An arm pivot on a ground vehicle is kept from sliding outward by a locknut on its inboard end. Between nut and bearing a running face is needed.

- Pivot tube: M75 x 2 thread, then a shoulder up to 79.85 mm with a 0.5 mm chamfer. The nut clamps this piece against the shoulder.
- Locknut: 98 mm across.
- Bearing: a bronze flange, 80 mm inside and 100 outside, with edges broken by 0.5 mm, which stands still while the tube swings through 29°.
- Side load from skidding wheels: up to 4.3 kN.
- Grease, and some damp from the hull.
- Yearly need: 150.

It is a flat ring of 304 stainless steel, 5 mm thick. Rust on this face would wear the bronze, and a coating would rub off, so the metal itself has to resist damp.

The bore is 75.5 mm: it slips over the thread, and still leaves about 1.7 mm of shoulder all round to be clamped against. The outside is 100 mm, the same as the bronze flange, so the whole flange is in use and carries 4,300/2,540 = 1.7 MPa. The nut backs the ring out to 98 mm, so it hardly bends.

Cold-rolled sheet is flat and smooth enough as it comes. Laser cutting the two circles and tumbling off the burrs are the only work on it.

The model, in build123d:

```python
"""Thrust washer."""

import math
from build123d import *

PITCH = {3: 0.5, 4: 0.7, 5: 0.8, 6: 1, 8: 1.25, 10: 1.5, 12: 1.75, 14: 1.5, 16: 2, 20: 2.5}  # coarse threads, but M14 is fine
CORE = {3: 2.5, 4: 3.3, 5: 4.2, 6: 5, 8: 6.8, 10: 8.5, 12: 10.2, 14: 12.5, 16: 14, 20: 17.5}
BUSH_FLANGE = (100, 4)
THRUST_T = 5
LOCKNUT = (75, 98, 13)


def drill(bores):
    cutters = []
    for b in bores:
        mouth = Plane(b.at, z_dir=b.along)
        if b.kind == "blind":
            cutters += [Solid.make_cylinder(b.d / 2, b.depth, mouth), Solid.make_cylinder(CORE[b.d] / 2, b.depth + 3 * PITCH[b.d], mouth)]
        else:
            cutters.append(Solid.make_cylinder(b.d / 2, b.depth + 1, mouth.offset(-1)))
        if b.kind == "stopped":
            cutters.append(Solid.make_cone(b.d / 2, 0, 0.3 * b.d, mouth.offset(b.depth)))
    add(cutters, mode=Mode.SUBTRACT)


def chamfered(contour):
    """(diameter, z) corners; a third number breaks that corner by so much."""
    out = []
    for k, (d, z, *c) in enumerate(contour):
        if not c:
            out.append((d, z))
            continue
        for other in (contour[k - 1], contour[(k + 1) % len(contour)]):
            run = math.hypot((other[0] - d) / 2, other[1] - z)
            out.append((d + (other[0] - d) * c[0] / run, z + (other[1] - z) * c[0] / run))
    return out


def half_section(contour):
    with BuildSketch(Plane.XZ) as section:
        Polygon(*[(d / 2, z) for d, z in chamfered(contour)], align=None)
    return section.sketch


def turned(contour, bores=()):
    with BuildPart() as piece:
        revolve(half_section(contour), Axis.Z)
        if bores:
            drill(bores)
    return piece.part


bore = LOCKNUT[0] + 0.5
d = BUSH_FLANGE[0]
t = THRUST_T

result = turned([(bore, 0), (d, 0), (d, t), (bore, t)])
```
